Port half of a drone's V-tail, the fixed part ahead of its rudder. 100 a year.

On the panel: s outward from the apex, y aft from the wing's leading edge, z square to it. Leading edge from (0, 824) to (408, 810), chord 193 to 82 mm, symmetric section 9.5 to 11.5% thick. A hub covers s 0 to 14.

A 5 mm square spar lies at y 848, z -1.2, s 3 to 310. Ahead of it a 2.5 mm plate, up to z 3.9, reaches s 100. A 1 mm cover closes them in, flush below. A boom's saddle grips the leading edge at s 233.7, with screws at y 822 and 838.

The rudder's hinge line runs from (40, 941) to (384, 848); three hinges, 3 mm shanks, stand 22, 157 and 312 mm along it. A servo on two 6 mm rails and a 53 x 44 mm tray goes in from below, centred 33 mm along the line and 55 mm ahead of it. Landing puts 25 N up at the apex.

Spar and plate take the 25 N, so the panel itself can be light: moulded foam, solid except where something lies in it. All channels and pockets open downward with 2° of draft, so one side of the mould forms them.

The spar's channel is 5.2 mm wide and stops at z 1.4, which leaves about 6 mm of foam above it at the root and 4.5 mm at its tip. Beside it lies a 2.7 mm slot for the plate. Foam needs 3.2 mm to fill, and over a plate up to z 3.9 only 2.8 mm would be left. So the slot's roof lies at z 3.5, which leaves 3.3 mm. The plate's designer is asked to bring its top down 0.5 mm to z 3.4, and the hub's designer to lower the hub's slot with it. The plate is then 9.1 mm high and still carries the landing: 25 N at 196 mm from the boom is 4.9 N m, which puts 142 MPa in it, and its 5052-H32 aluminium yields at 160 MPa at the least. A rebate 1.1 mm deep takes the cover and its glue, and a narrow channel brings the servo's lead in from the saddle.

The servo's pocket is stepped: a shallow recess for the tray, seats for the rails, and between them a bay up to 2.5 mm above the hinge plane, with some 6 mm of foam left over it.

Behind the hinge line only root and tip stay fixed. Their trailing edge is 3.2 mm thick, so that the foam fills. Hinge and saddle holes are drilled in a jig.

CAD program (build123d, mm):

```python
"""Port tail panel."""

import math
from functools import cache
from build123d import *

FIT = 0.1  # glue line or sliding play, a side
EDGE = 3.2  # trailing edges, the thinnest foam that fills
DRAFT = 2
TAPER = math.tan(math.radians(DRAFT))
POD = [
    (-299, 200.5, 1.5, 200, 2.5, 197, 2.5, 186, 1.5, 183, 182.5),
    (-285, 204, 9, 203, 11, 200, 11, 183, 5, 164, 163),
    (-260, 211, 20, 209, 25, 205, 26, 179, 17, 152, 150),
    (-195, 224, 33, 222, 46, 212, 48, 172, 34, 135, 132),
    (-140, 232, 43, 229, 60, 215, 61, 167, 42, 122, 119),
    (-90, 238, 47, 235, 66, 214, 68, 163, 45, 113, 110),
    (-20, 243, 46, 240, 70, 210, 72, 157, 47, 105, 102),
    (55, 242, 43, 239, 69, 205, 71, 154, 46, 104, 101),
    (140, 233, 31, 231, 57, 201, 60, 154, 38, 119, 116),
    (215, 221, 21, 219, 46, 196, 48, 153, 28, 132, 129),
    (300, 207, 15, 206, 27, 193, 28, 158, 17, 146, 144),
    (390, 198, 14, 197, 19, 191, 19, 165, 13, 158, 156),
]
BLEND_REACH = 7
BOOM_X = 196
TAIL_FOIL = [(u, t, -t) for u, t in [(0, 0), (0.4, 0.82), (1.25, 1.42), (2.5, 1.96), (5, 2.67), (10, 3.51), (15, 4.01), (20, 4.3), (30, 4.5), (40, 4.35), (50, 3.97),
                                     (60, 3.42), (70, 2.75), (80, 1.97), (90, 1.09), (100, 0)]]  # NACA 0009
TAIL_ANGLE = 33
TAIL_ROOT = 14
TAIL = [(0, 824, 193, 0, 1), (408, 810, 82, 0, 1.15)]  # s, leading edge, chord, z of the section's middle, thickness against the foil's
TAIL_SPAR_S, TAIL_SPAR_Y, TAIL_SPAR_Z, TAIL_SPAR_W = (3, 310), 848, -1.2, 5  # square carbon tube
JOINER_T = 2.5
JOINER_L = 100
JOINER_Z = (-5.7, 3.4)  # any higher, and the foam over its slot wouldn't fill
TAIL_COVER, TAIL_COVER_T = [(TAIL_ROOT, 836), (110, 836), (200, 841), (314, 842), (314, 854), (70, 854), (70, 866), (TAIL_ROOT, 866)], 1  # closes the channels under a panel
SADDLE_S = BOOM_X / math.cos(math.radians(TAIL_ANGLE))
SADDLE_SCREWS = (822, 838)
RUDDER, RUDDER_HORN, RUDDER_HINGES = ((40, 941), (384, 848)), 47, (-25, 110, 265)
HINGE_GAP = 0.3
HINGE_RISE = 7
HINGE_D, HINGE_L, KNUCKLE_ROOM = 3, 15, 6
SERVO_AXIS = (-50, -4)
TRAY_X = (-40, 13)
TRAY_L = 44
RAIL = (5.5, 35.8, 6)
RAIL_X = (-34.6, 7.6)
MICRO_SERVO = (22.8, 12.2, 32.3, 27.8, 0, 2.4, 6.8, 15.9, 6.1, 11.6, 4, 4.8, 3, 2)  # the micro servo case
TRAY_Y = SERVO_AXIS[0] + MICRO_SERVO[8] - MICRO_SERVO[0] / 2
CUT = Mode.SUBTRACT


def between(rows, at):
    """The row at a station, on curves through the given rows that never overshoot them."""
    k = max(0, min(len(rows) - 2, sum(row[0] <= at for row in rows) - 1))
    step = rows[k + 1][0] - rows[k][0]
    t = (at - rows[k][0]) / step

    def slope(j, i):
        p, q = ((rows[n + 1][i] - rows[n][i]) / (rows[n + 1][0] - rows[n][0]) for n in (max(j - 1, 0), min(j, len(rows) - 2)))
        return 2 * p * q / (p + q) if p * q > 0 else 0

    return (at, *((1 + 2 * t) * (1 - t) ** 2 * rows[k][i] + t * t * (3 - 2 * t) * rows[k + 1][i] + step * t * (1 - t) * ((1 - t) * slope(k, i) - t * slope(k + 1, i))
                  for i in range(1, len(rows[0]))))


def block(x, y, z, mode=Mode.ADD, on=Plane.XY):
    """A box in the piece being built, by its spans on a plane."""
    add(on.location * Solid.make_box(x[1] - x[0], y[1] - y[0], z[1] - z[0], Plane((x[0], y[0], z[0]))), mode=mode)


def rod(start, way, d, length, mode=Mode.ADD):
    """A cylinder in the piece being built."""
    add(Solid.make_cylinder(d / 2, length, Plane(start, z_dir=way)), mode=mode)


def about(middle, size):
    return (middle - size / 2, middle + size / 2)


def rectangle(x, y):
    return [(x[0], y[0]), (x[1], y[0]), (x[1], y[1]), (x[0], y[1])]


def drafted(corners, level, zs, on=Plane.XY, r=0):
    """What a core forms between two heights: its outline holds at a level, and narrows upward."""
    with BuildPart() as core:
        with BuildSketch(on.offset(zs[0])) as mouth:
            Polygon(*corners, align=None)
            offset(amount=(level - zs[0]) * TAPER, kind=Kind.INTERSECTION)
            if r:
                fillet(mouth.vertices(), r + (zs[1] - zs[0]) * TAPER)
        extrude(amount=zs[1] - zs[0], taper=DRAFT)
    return core.part


def pocket(x, y, z, on=Plane.XY):
    """A drafted room by its spans, which hold at its top."""
    return drafted(rectangle(x, y), z[1], z, on)


def hinge_plane(line, horn, z, on=Plane.XY):
    """x along a hinge line, y aft, the origin at the horn."""
    start, end = (on.from_local_coords((*point, z)) for point in line)
    way = (end - start).normalized()
    return Plane(start + way * horn, x_dir=way, z_dir=on.z_dir)


def hinge_span(line, horn):
    return (-horn, math.dist(*line) - horn)


RUDDER_PLANE = hinge_plane(RUDDER, RUDDER_HORN, 0)  # on the panel
JOINER_Y = TAIL_SPAR_Y - TAIL_SPAR_W / 2 - FIT - JOINER_T  # its front face


def foil(table, x, nose, chord, level, thick=1, swell=0):
    """An aerofoil section at x; swell fattens it where it nears the pod's side."""
    sides = []
    for side, sign in ((1, 1), (2, -1)):
        points = []
        for row in table:
            u = row[0] / 100
            y = nose + chord * u
            edge = EDGE * u * (0.5 * sign if table is TAIL_FOIL else side == 1)
            blend = swell and swell * math.tanh(5 * math.sqrt(u)) * (1 - 0.6 * u) / (1 + math.exp((x - between(POD, y)[6]) / BLEND_REACH))
            points.append(Vector(x, y, level + chord * thick * row[side] / 100 + edge + sign * blend))
        sides.append(points)
    upper, lower = sides
    steps = [math.sqrt(row[0] / 100) for row in table]
    return Wire([Edge.make_spline(upper, parameters=steps), Edge.make_line(upper[-1], lower[-1]), Edge.make_spline(lower[::-1], parameters=[1 - s for s in steps[::-1]])])


def panel_skin(first=TAIL_ROOT, last=TAIL[1][0]):
    return Solid.make_loft([foil(TAIL_FOIL, *between(TAIL, s)) for s in (first, last)])


def hinge_holes(plane, places, side):
    """For the hinges' shanks and knuckles: side 1 in the moving surface, -1 ahead of it."""
    starts = [plane.from_local_coords((x, 0, 0)) for x in places]
    return [(start, plane.y_dir * side, d, depth) for start in starts for d, depth in ((HINGE_D + FIT, HINGE_L + 1), (KNUCKLE_ROOM, 3))]


SERVO_BAY = (RAIL_X[0] + RAIL[0] / 2, RAIL_X[1] - RAIL[0] / 2)  # between the rails
SERVO_ROOM = (about(sum(RAIL_X) / 2, RAIL_X[1] - RAIL_X[0] + RAIL[0] + 2 * FIT), about(TRAY_Y, RAIL[1] + 2 * FIT), (-20, RAIL[2] - HINGE_RISE + FIT))


@cache
def panel_outside():
    """Along x from the tail's apex, z square to the panel."""
    with BuildPart() as panel:
        add(panel_skin())
        block(hinge_span(RUDDER, RUDDER_HORN), (-HINGE_GAP, 120), (-30, 30), CUT, RUDDER_PLANE)
    return panel.part


TRAY_RECESS = (about(sum(TRAY_X) / 2, TRAY_X[1] - TRAY_X[0] + 1), about(TRAY_Y, TRAY_L + 1))
LEAD_ROOF = -3.3  # over the servo's lead, where it crosses from the saddle


def above_cover(depth):
    """The panel's skin, raised so far."""
    return panel_skin(0).moved(Pos(0, 0, depth))


@cache
def panel_inside():
    """Rebate for the cover, channels for spar, joiner and lead, and the servo's pocket, all open below."""
    with BuildPart() as room:
        add(drafted(TAIL_COVER, 0, (-20, -2)))
        add(above_cover(TAIL_COVER_T + FIT), mode=CUT)
        add(pocket((TAIL_SPAR_S[0], TAIL_SPAR_S[1] + FIT), about(TAIL_SPAR_Y, TAIL_SPAR_W + 2 * FIT), (-20, TAIL_SPAR_Z + TAIL_SPAR_W / 2 + FIT)))
        add(pocket((TAIL_SPAR_S[0], JOINER_L + 1), (JOINER_Y - FIT, JOINER_Y + JOINER_T + FIT), (-20, JOINER_Z[1] + FIT)))
        for wide, front in ((4, TAIL[1][1]), (8, TAIL_SPAR_Y - 6)):  # from the saddle
            add(pocket((SADDLE_S - 4 - wide, SADDLE_S - 4), (front, TAIL_SPAR_Y), (-20, LEAD_ROOF)))
        add(pocket(*SERVO_ROOM, RUDDER_PLANE))
        add(pocket(SERVO_BAY, about(TRAY_Y, RAIL[1] - 2 * FIT), (-20, 2.5), RUDDER_PLANE))
        add(pocket(*TRAY_RECESS, (-20, -HINGE_RISE), RUDDER_PLANE))
        add(pocket((-30, -22), (-89.5, SERVO_ROOM[1][0] + 1), (-20, -1.8), RUDDER_PLANE))
    return room.part


@cache
def panel_moulding():
    with BuildPart() as panel:
        add(panel_outside())
        add(panel_inside(), mode=CUT)
    return panel.part


PANEL_HOLES = hinge_holes(RUDDER_PLANE, RUDDER_HINGES, -1) + [((SADDLE_S, y, 7), (0, 0, -1), 2.5, 15) for y in SADDLE_SCREWS]
part = panel_moulding()
holes = PANEL_HOLES

with BuildPart() as drills:
    for start, way, d, depth in holes:
        rod(start, way, d, depth)
        add(Solid.make_cone(d / 2, 0, 0.3 * d, Plane(Vector(start) + Vector(way).normalized() * depth, z_dir=way)))
with BuildPart() as piece:
    add(part)
    add(drills.part, mode=CUT)

result = piece.part
```
